This is the shell that a thigh stump sits in, held by suction alone. The inside follows each wearer's cast, so all 400 a year differ; the pattern is a right leg. Datum: the top of the disc below, on the leg's axis.

A steel anchor, 41 mm in diameter, stands in the end from 0.3 to 15 mm up. Its pinch lug, 26 mm wide and 7.4 mm thick, lies 21.5 mm from the axis and 4.1 mm up, on the inner side, turned 10 degrees. Above the lug, three arms spread inside the shell to about 39 mm from the axis and 34 mm up, so the anchor goes in from above, through the brim. A key must reach the lug's screw from one end. Resin bonds anchor and shell up to 80 mm.

The air valve has a 27.9 mm spigot and a 36 mm flange. It sits 43 mm up and 49.5 mm out on the inner side, dipping 18 degrees.

The brim runs from 203 mm inside to 293 mm outside, and the sitting bone needs a seat at the back. Loads are 1000 N and 95 Nm.

Every shell is a one-off, so tooling has to cost almost nothing. The wearer's plaster model is already there: I vacuum-form copolyester sheet over it and rout the edges. Forming thins the sheet unevenly, so the 5 mm wall has to be checked on each shell.

The back wall is flat and flares at its top into a seat about 18 mm deep for the sitting bone. The brim's edge is rounded, since skin bears on it.

A formed wall is curved, and a flat valve flange would leak on it. The wall therefore blends into a flat pad, with a spot face 36.4 mm wide and 0.4 mm deep round a 28 mm hole.

The end is opened to 41.5 mm for the anchor. A slot, open to the inside at its top, lets the lug down into place from above, and a window 8.5 mm high runs on to one side for the key.

CAD program (CadQuery, mm):

```python
"""Socket."""

import math
import cadquery as cq


def polar(r, angle, z=0.0):
    return cq.Vector(r * math.cos(math.radians(angle)), r * math.sin(math.radians(angle)), z)


def tan(angle):
    return math.tan(math.radians(angle))


def heading(v):
    return math.degrees(math.atan2(v.y, v.x))


SOCKET_WALL = 5
SOCKET_ROWS = [  # height, front, back, inner side, outer side
    (-6, -16, 16, -16, 16), (0, -22, 22, -22, 22), (14, -34, 34, -34, 34), (34, -47, 47, -47, 47), (50, -53, 53, -53, 53), (68, -56, 56, -56, 56), (110, -60, 60, -59, 58.5),
    (140, -61.5, 65, -61, 60), (175, -62.5, 70, -64, 61), (205, -63.3, 76, -67, 61.8), (235, -64.1, 81, -70, 62.6), (310, -66, 88, -73, 64.5),
]
SOCKET_LEVELS = range(-6, 313, 6)
SHELF_X, SHELF_FROM, SHELF_TO, SHELF_DRAFT, SHELF_BLEND = 62.5, 198, 232, 1.5, 2  # the back wall is flat, and flares out at its top into a seat for the ischium, 18 deep
BRIM = [240, 254, 282, 293, 283, 259, 243, 232, 220, 203, 205, 222]  # its height at every 30 degrees, from the back over the outer side
BRIM_CROWN, CROWN_SPREAD = 1.5, 1.4  # the rounded edge falls away so far to each side of the wall
VALVE_WAY, VALVE_DIP, VALVE_Z, VALVE_R = -81, 18, 43, 49.5
PAD_FLAT, PAD_BLEND, SPOT_D, SPOT_DEPTH = 18, 36, 36.4, 0.4
ANCHOR_D, ANCHOR_FROM, ANCHOR_TO, ANCHOR_TURN, ANCHOR_GAP = 41, 0.3, 15, -10, 0.25
LUG_L = 26
LUG_WINDOW_W, LUG_WINDOW_FROM, LUG_WINDOW_TO, LUG_WINDOW_H = LUG_L + 1, 17.5, 26, 8.5
VALVE_SPIGOT = 28
VALVE_OUT = polar(math.cos(math.radians(VALVE_DIP)), VALVE_WAY, -math.sin(math.radians(VALVE_DIP)))
VALVE_PAD = cq.Plane(polar(VALVE_R, VALVE_WAY, VALVE_Z), xDir=polar(1, VALVE_WAY + 90), normal=VALVE_OUT)
VALVE_FACE = cq.Plane(VALVE_PAD.origin - VALVE_OUT * SPOT_DEPTH, xDir=polar(1, VALVE_WAY + 90), normal=VALVE_OUT)


def row_at(rows, s):
    """The row at s, on curves that pass smoothly through the given rows."""
    k = min(max(sum(r[0] <= s for r in rows) - 1, 0), len(rows) - 2)
    before, a, b, after = rows[max(k - 1, 0)], rows[k], rows[k + 1], rows[min(k + 2, len(rows) - 1)]
    h = b[0] - a[0]
    t = (s - a[0]) / h
    return [(1 + 2 * t) * (1 - t) ** 2 * p + t * t * (3 - 2 * t) * q + h * t * (1 - t) * ((1 - t) * (q - o) / (b[0] - before[0]) - t * (r - p) / (after[0] - a[0]))
            for o, p, q, r in zip(before[1:], a[1:], b[1:], after[1:])]


def closed(points):
    return cq.Wire.assembleEdges([cq.Edge.makeSpline(points, periodic=True, parameters=list(range(len(points) + 1)))])


def socket_skin(angle, z):
    x0, x1, y0, y1 = row_at(SOCKET_ROWS, z)
    way = polar(1, angle)
    r = 1 / math.hypot(way.x / (x1 if way.x > 0 else x0), way.y / (y1 if way.y > 0 else y0))
    if way.x > 0.01:
        t = min(max((SHELF_TO - z) / (SHELF_TO - SHELF_FROM), 0), 1)
        beyond = r * way.x - SHELF_X - (z - SHELF_FROM) * tan(SHELF_DRAFT)
        r -= t**3 * (10 - 15 * t + 6 * t * t) * SHELF_BLEND * math.log1p(math.exp(beyond / SHELF_BLEND)) / way.x
    if way.dot(VALVE_OUT) < 0.5:
        return r
    flat = (VALVE_PAD.origin - cq.Vector(0, 0, z)).dot(VALVE_OUT) / way.dot(VALVE_OUT)  # the wall blends into a flat pad for the valve
    t = min(max((PAD_BLEND - (polar(flat, angle, z) - VALVE_PAD.origin).Length) / (PAD_BLEND - PAD_FLAT), 0), 1)
    return r + (flat - r) * t * t * (3 - 2 * t)


def socket_radius(angle, z, inset=0.0):
    """From the axis to the surface that lies so far under the socket's skin."""
    skin = lambda a, h: polar(socket_skin(a, h), a, h)
    a, h = angle, z
    for _ in range(6 if inset else 1):
        under = skin(a, h) - (skin(a + 1, h) - skin(a - 1, h)).cross(skin(a, h + 1) - skin(a, h - 1)).normalized() * inset
        a, h = a - math.remainder(heading(under) - angle, 360), h + z - under.z
    return math.hypot(under.x, under.y)


def socket_body(inset=0.0):
    return cq.Solid.makeLoft([closed([polar(socket_radius(a, z, inset), a, z) for a in range(90, 450, 8)]) for z in SOCKET_LEVELS])


def brim_height(angle):
    return row_at([(30 * k, BRIM[k % 12]) for k in range(-1, 14)], angle % 360)[0]


def brim():
    """Just over the trim line: a band from well inside the wall to well outside."""
    return cq.Face.makeRuledSurface(*(closed([polar(r, a, brim_height(a) + 0.5) for a in range(0, 360, 10)]).Edges()[0] for r in (50, 95)))


def brim_crown():
    """The rounded top of the wall, carried on a little to each side."""
    def ring(across):
        inset, drop = SOCKET_WALL / 2 * (1 - across), BRIM_CROWN * across**2
        return closed([polar(socket_radius(a, brim_height(a), inset), a, brim_height(a) - drop) for a in range(0, 360, 10)])
    return cq.Solid.makeLoft([ring(across) for across in (-CROWN_SPREAD, 0, CROWN_SPREAD)]).Faces()[0]


anchor_plane = cq.Plane((0, 0, 0), xDir=polar(1, ANCHOR_TURN), normal=(0, 0, 1))

# the window for the pinch screw, and the way in for its lug
screw_window = (
    cq.Workplane(anchor_plane)
    .center((LUG_WINDOW_W - ANCHOR_D) / 2, -LUG_WINDOW_FROM - ANCHOR_D / 2)
    .rect(ANCHOR_D, ANCHOR_D)
    .extrude(LUG_WINDOW_H)
)
lug_window = (
    cq.Workplane(anchor_plane)
    .center(0, -LUG_WINDOW_TO / 2)
    .rect(LUG_WINDOW_W, LUG_WINDOW_TO)
    .extrude(2 * LUG_WINDOW_H)
    .edges("|Z")
    .fillet(2.2)
)

socket = (
    cq.Workplane(obj=socket_body())
    .cut(cq.Workplane(obj=socket_body(SOCKET_WALL)))
    .cut(cq.Workplane(obj=cq.Solid.extrudeLinear(brim(), cq.Vector(0, 0, 150))))
    .cut(cq.Workplane(obj=cq.Solid.extrudeLinear(brim_crown(), cq.Vector(0, 0, 10))))
    .cut(cq.Workplane("XY", origin=(0, 0, ANCHOR_FROM)).rect(200, 200).extrude(-20))
    .cut(cq.Workplane("XY").circle(ANCHOR_D / 2 + ANCHOR_GAP).extrude(ANCHOR_TO))
    .cut(screw_window)
    .cut(lug_window)
    .cut(cq.Workplane(VALVE_FACE).circle(SPOT_D / 2).extrude(3))
    .cut(cq.Workplane(VALVE_FACE).circle(VALVE_SPIGOT / 2).extrude(-2 * SOCKET_WALL))
)

result = socket
```
